The post takes the current from a clamped chip up to the outlet of a sealed case, and houses the gate contact. Heights are from its lower contact face; x is measured from the chip's axis.

- Below: a washer 19 mm across with a 5 mm hole. The foot must press on it evenly.
- Springs and insulators are threaded over the top and push down on the foot with 3.1 kN. The tightest is a liner of 11.4 mm bore that ends at 19.7 mm.
- Outlet: a copper sleeve at x = +2 mm, bore 9.2 mm, from 23.9 mm to a blind end at 38.4 mm, crimped on the post between 30.4 and 36.9 mm.
- Gate guide: 4.8 mm across, 7.2 mm long, on the axis, opening downward, its mouth 0.2 mm inside the face.
- A gate wire in 1.1 mm sleeving runs from the guide's top toward -x, crossing the liner's end at 20.8 mm.
- 250 A rms (half sine waves with a mean of 160 A, times π/2); 30,000 a year.

Current and crimping both want soft, pure copper. The post is headed with its foot on; the foot is then turned and lapped, since it presses on the chip.

The foot is 19 mm across and 2.5 mm thick. The stem is 11.2 mm, to pass the liner. The tip must stand 2 mm off the axis yet let the springs over it, so a 9 mm round is turned off centre and left clipped by the stem's outline. About 226° of it remains to centre the sleeve. Its section is 58 mm², or 4.3 A/mm² over a short length. It ends 1 mm short of the blind end.

The well is 5 mm across and 7.4 mm deep. From its floor one straight 1.6 mm duct leaves at 19° toward -x. The shoulder under the tip slopes by the same 19°, so the drill meets it squarely and does not wander over its 12 mm of depth.

CAD program (CadQuery, mm):

```python
"""Cathode post. The tip keeps within the stem's outline, so the springs pass over it; 225 degrees of its round centre it in the terminal."""

from math import radians, tan
import cadquery as cq

SEAT_Z = 13
EDGE = 0.3
CATHODE_D = 19
FOIL_T, ANODE_T, WAFER_T, CATHODE_T, FOOT_H = 0.1, 1.5, 0.4, 0.5, 2.5
ANODE_Z = SEAT_Z + FOIL_T
WAFER_Z = ANODE_Z + ANODE_T
CATHODE_Z = WAFER_Z + WAFER_T
POST_Z = CATHODE_Z + FOIL_T + CATHODE_T
CATHODE_X = 2
STEM_D, TIP_D, TIP_CHAMFER, SHOULDER_Z, TIP_Z = 11.2, 9, 0.5, 35, 53
DUCT_D, DUCT_ANGLE = 1.6, 19  # one straight drilling, square to the sloping shoulder
DUCT_SLOPE = tan(radians(DUCT_ANGLE))
PIP_H = 0.5
PLUNGER_H = 2.5
SPRING_FITTED = 4
WELL_D = 5
GUIDE_ROOF = 1
SPRING_Z = CATHODE_Z + PIP_H + PLUNGER_H
WELL_Z = SPRING_Z + SPRING_FITTED + GUIDE_ROOF


def turned(*profile):
    """A solid of revolution from (radius, height) corners."""
    return cq.Workplane("XZ").polyline(profile).close().revolve(360, (0, 0, 0), (0, 1, 0))


foot, stem, tip = CATHODE_D / 2, STEM_D / 2, TIP_D / 2
well, shoulder, top = (z - POST_Z for z in (WELL_Z, SHOULDER_Z, TIP_Z))

post = turned((0, 0), (foot - EDGE, 0), (foot, EDGE), (foot, FOOT_H), (stem, FOOT_H), (stem, top), (0, top))
around_tip = turned((tip, shoulder), (tip + stem, shoulder - stem * DUCT_SLOPE), (tip + stem, top),
                    (tip - TIP_CHAMFER, top), (tip, top - TIP_CHAMFER)).translate((CATHODE_X, 0, 0))
bore = cq.Workplane("XY").circle(WELL_D / 2).extrude(well)
duct = (
    cq.Workplane(cq.Plane(origin=(0, 0, well), xDir=(1, 0, DUCT_SLOPE), normal=(-DUCT_SLOPE, 0, 1)))
    .workplane(offset=-DUCT_D)
    .circle(DUCT_D / 2)
    .extrude(shoulder)
)

result = post.cut(around_tip).cut(bore).cut(duct)
```
